Each end of a robot's keel has to be closed and its walls held apart. The keel is a channel of 3 mm mild steel, open at the top, 264 mm wide and 176 mm deep inside, with inner bend radii of 3 mm. At the rear end three charging leads pass through. They lie side by side at 50 mm pitch about the middle; their lugs are 12 mm wide, and the leads run 54 mm above the channel's floor. The contacts themselves sit 64 mm above it. 200 are needed a year, for dry indoor use, and one design should suit both ends.

A flat plate fills the channel, 264 by 176 mm. I take 3 mm S235, the same as the keel, so the two weld evenly, and laser-cut it because the outline and the opening then come in one pass.

The lower corners are rounded to 4 mm. With less than 3 mm they would foul the keel's bends before the plate sat on the floor.

The leads pass through one slot, 150 by 70 mm, centred 64 mm up, level with the contacts. The outer lugs reach 56 mm from the middle and the slot 75, so the leads go straight through with their lugs on. Round ends leave no sharp corner in the plate. The front end needs no opening, but a second drawing would gain nothing, so both ends get the same piece.

CAD program (CadQuery, mm):

```python
"""Bulkhead. Closes an end of the keel; the charging cables pass through the rear one."""

import cadquery as cq

CLEARANCE = 28
SLOT_TOP = 207
KEEL_Y = 135
KEEL_T = 3
CHARGE_Z = 95

half, height, floor = KEEL_Y - KEEL_T, SLOT_TOP - CLEARANCE - KEEL_T, CLEARANCE + KEEL_T

slot = cq.Workplane("XY").center(0, CHARGE_Z - floor).slot2D(150, 70).extrude(KEEL_T)

result = (
    cq.Workplane("XY")
    .box(2 * half, height, KEEL_T, centered=(True, False, False))
    .edges("|Z")
    .edges("<Y")
    .fillet(4)
    .cut(slot)
)
```
